- Holds one end of an upright power strip to a cabinet rail; two a strip, 6,000 a year.
- Datum: centre of the fixing on the strip's end face; x outward, y toward the rail, z across.
- End face: flat, from y = -40 to 30 and z = -30 to 30, with M4 threads at z = ±22, y = 0.
- Rail: flat face at y = 35. One M6 screw, driven from the front, 20 to 30 mm outside the end face and 10 to 20 mm to either side of z = 0.
- On the axis at one end: a cord gland 26.8 mm across and 26 mm long, then an 8 mm cord whose plug is already moulded on.
- The fitter must be able to turn the strip about x by quarters, with a screwdriver only.
- Loads: 50 N away from the rail, 93 N toward it, the strip's weight of up to 35 N along x, and at the cord's end a pull on the cord of 100 N outward along x.

Quarter turns on two fixed threads call for a foot with four holes: 4.5 mm, on a radius of 22 mm, in a round of 54 mm. Its 29 mm centre hole clears the gland. A 22 mm opening at one corner lets the foot pass over the cord, since the plug won't go through.

The flange has three open slots, 9 mm wide and 19 mm deep, at 15.9 mm. The outer two meet the rail's screw on either side, where a driver gets past the cord. The closed end of the lower slot rests on its screw and carries the weight. With the cord at the bottom it takes the pull on the cord too, 135 N in all. That acts 4 mm beyond the edge of the end face and 15.9 mm off the middle, 11.1 mm from the flange's side, so I count only the 22 mm of bend centred on the screw: 540 N·mm on 22 x 2² / 6 = 14.7 mm³ is 37 MPa.

I cut it by laser from 2 mm galvanised steel, bend it once and powder coat it; 6,000 a year don't pay for a die. With the screw 30 mm out, 50 N acts 8.5 mm from the roots of the two prongs beside it: 425 N·mm on 13.5 x 2² / 6 = 9 mm³ is 47 MPa, which leaves a good margin for knocks.

The part in OpenSCAD (millimetres):

```openscad
// Bracket.

$fn = 96;

AXIS_Y = 40;
BOLT_R = 22;
M4_CLEAR = 4.5;
BRACKET_T = 2;
BRACKET_W = 54;
BRACKET_L = 36;
BRACKET_Y = 73;
FOOT_HOLE = 29;
CORD_GAP = 22;
// open slots for M6 rack screws
SLOT_W = 9;
SLOT_L = 19;
SLOT_PITCH = 15.9;

FOOT_REACH = BRACKET_Y - AXIS_Y - BRACKET_T;

// Rounds the outer corners of a profile.
module round_outer(r) {
    offset(r = r) offset(delta = -r) children();
}

// The round foot, open so that it passes over the cord; it runs on for reach toward the flange.
module bracket_foot(reach) {
    r = BRACKET_W / 2;
    rotate([90, 0, 90])
        linear_extrude(BRACKET_T)
            difference() {
                union() {
                    round_outer(1)
                        difference() {
                            union() {
                                circle(r);
                                translate([0, -r]) square([reach, BRACKET_W]);
                            }
                            // cord
                            rotate(225)
                                translate([0, -CORD_GAP / 2])
                                    square([BRACKET_W, CORD_GAP]);
                        }
                    // square corners at the bend
                    translate([reach / 2, -r]) square([reach / 2, BRACKET_W]);
                }
                circle(d = FOOT_HOLE);
                // bolts
                for (a = [0 : 90 : 270])
                    rotate(a) translate([BOLT_R, 0]) circle(d = M4_CLEAR);
            }
}

module slot(length, width) {
    hull()
        for (side = [-1, 1])
            translate([side * (length - width) / 2, 0]) circle(d = width);
}

// The flat of the flange, from its tips at x = BRACKET_L back to the bend.
module bracket_flange() {
    length = BRACKET_L - 2 * BRACKET_T;
    translate([BRACKET_L, BRACKET_Y - AXIS_Y + BRACKET_T, 0])
        rotate([90, 0, 0])
            linear_extrude(BRACKET_T)
                union() {
                    round_outer(1)
                        difference() {
                            round_outer(4)
                                translate([-length, -BRACKET_W / 2])
                                    square([length, BRACKET_W]);
                            for (i = [-1 : 1])
                                translate([0, i * SLOT_PITCH])
                                    slot(2 * SLOT_L, SLOT_W);
                        }
                    // square corners at the bend
                    translate([-length, -BRACKET_W / 2])
                        square([length / 4, BRACKET_W]);
                }
}

module bend() {
    translate([2 * BRACKET_T, FOOT_REACH, -BRACKET_W / 2])
        rotate([0, 0, 90])
            rotate_extrude(angle = 90)
                translate([BRACKET_T, 0]) square([BRACKET_T, BRACKET_W]);
}

union() {
    bracket_foot(FOOT_REACH);
    bend();
    bracket_flange();
}
```
